We need the two rear corner uprights of a packing machine's cabinet, 600 a year. Each stands on a steel sill and carries a steel deck 778.5 mm above it. Take 1,000 N down one post; that is about half the machine's weight.

Datum: the outer corner edge, at mid-height. Cabinet sheets 1.5 mm thick lie on the outer faces. Their M5 × 8 screws sit 28 mm from the corner, at mid-height and 330 mm above and below. The left post takes sheets on both faces, the right post only at the rear. Nobody can hold a nut from inside once the sheets are on. Stay within 50 mm of the corner in both directions. Dry, dusty room. One part number for both corners would help the store.

The post has to join sill and deck and offer two flat outer faces at a right angle. A 40 × 40 × 3 mm angle in S235 does that straight from the bar. It is sawn to 778.5 mm, drilled, welded in and painted with the frame.

Each leg has three 6.4 mm holes, 28 mm from the heel, for self-clinching M5 nuts, so the sheets are screwed on from outside. The holes lie symmetrically about mid-height and are alike in both legs. Turned end for end, the same piece therefore fits the other corner; the right post simply leaves three holes empty.

The weakest section is at a pair of holes: 231 − 2 × 6.4 × 3 = 193 mm². The 1,000 N gives about 5 MPa there. The leg width is set by room for the nuts and the welds, not by strength.

The part in OpenSCAD (millimetres):

```openscad
// Rear post.

$fn = 96;

FLOOR = 180;
TOP = 972;  // top of the cabinet
THIN = 1.5;
DECK = TOP - THIN;  // top of the deck
CLINCH_5 = 6.4;  // M5 self-clinching nuts: shank

ANGLE = 40;  // width of each leg
ANGLE_T = 3;
SILL_T = 6;
DECK_T = 6;
POST_Z = [FLOOR + SILL_T, DECK - DECK_T];
POST_MID = (POST_Z[0] + POST_Z[1]) / 2;
PANEL_ROWS = [for (k = [-1, 0, 1]) POST_MID + k * 330];  // panel screws: heights
PANEL_EDGE = 28;  // and from the heel of a post

eps = 0.01;

module angle_section() {
    polygon([
        [0, 0], [ANGLE, 0], [ANGLE, ANGLE_T],
        [ANGLE_T, ANGLE_T], [ANGLE_T, ANGLE], [0, ANGLE]
    ]);
}

module post() {
    difference() {
        translate([0, 0, POST_Z[0] - POST_MID])
            linear_extrude(height = POST_Z[1] - POST_Z[0])
                angle_section();

        for (z = PANEL_ROWS) {
            translate([-eps, PANEL_EDGE, z - POST_MID])
                rotate([0, 90, 0])
                    cylinder(d = CLINCH_5, h = ANGLE_T + 2 * eps);
            translate([PANEL_EDGE, -eps, z - POST_MID])
                rotate([-90, 0, 0])
                    cylinder(d = CLINCH_5, h = ANGLE_T + 2 * eps);
        }
    }
}

post();
```
